This is the dust filter for the cooling air of a laboratory analyzer. It lies in a plastic drawer, and air is drawn up through it all day. Users replace it by hand.

Taking the middle of the drawer's floor as datum, the room inside is 136.4 × 97.4 mm at the floor and opens to 137 × 98 mm at the rim, 18 mm higher. The upright corners have a radius of about 2 mm. The floor is a grid with openings of 27 × 25 mm between 5 mm ribs. Nothing holds the mat from above, and air must not slip past its edges. Leave at least 10 mm free above it so that the air can spread towards the fans. First fitting takes 700 a year, and spares come on top.

Air takes the easiest way, so the edge matters more than the middle. I cut the mat larger than its room: 137.6 × 98.6 mm, which squeezes each edge by about 0.6 mm at the drawer's floor. That closes the gap and also holds the mat down without a frame or clips.

Needled polyester filter felt is open enough to breathe and soft enough to be pressed in at the edges by hand; dense pressed felt would choke the fans. It must be a flame-retardant grade, because it lies in the cooling air under the electronics. At 6 mm thick it leaves 12 mm free below the rim. The grid's ribs support it every 30 mm or so.

A flat shape of one thickness is die-cut from the roll with a simple steel-rule tool, which also serves for spares. The corners have a 2 mm radius to follow the drawer. Both faces are alike, so it can't go in upside down.

The model, in build123d:

```python
"""Filter mat."""

from build123d import *

AM_W = 153
SIDE_T = 4
AM_IN = AM_W - 2 * SIDE_T
SHEET = 1.5
DRAWER_L = 102
DRAWER_WALL = 2
FILTER_MAT_T = 6
DRAWER_W = AM_IN - 2 * SHEET - 1


def span(x0, x1, y0, y1, r=0, mode=Mode.ADD):
    """A rectangle between these limits, in a sketch."""
    with Locations(((x0 + x1) / 2, (y0 + y1) / 2)):
        if r:
            RectangleRounded(abs(x1 - x0), abs(y1 - y0), r, mode=mode)
        else:
            Rectangle(abs(x1 - x0), abs(y1 - y0), mode=mode)


def pad(x0, x1, y0, y1, r=0, z=0):
    """The sketch of a rectangle at height z."""
    with BuildSketch(Plane.XY.offset(z)) as shape:
        span(x0, x1, y0, y1, r)
    return shape.sketch


MAT_X, MAT_Y = (side / 2 - DRAWER_WALL + 0.3 for side in (DRAWER_W, DRAWER_L))  # larger than the room in its drawer, so that no air passes round it
MAT = (-MAT_X, MAT_X, -MAT_Y, MAT_Y, 2)

with BuildPart() as mat:
    extrude(pad(*MAT), FILTER_MAT_T)

result = mat.part
```
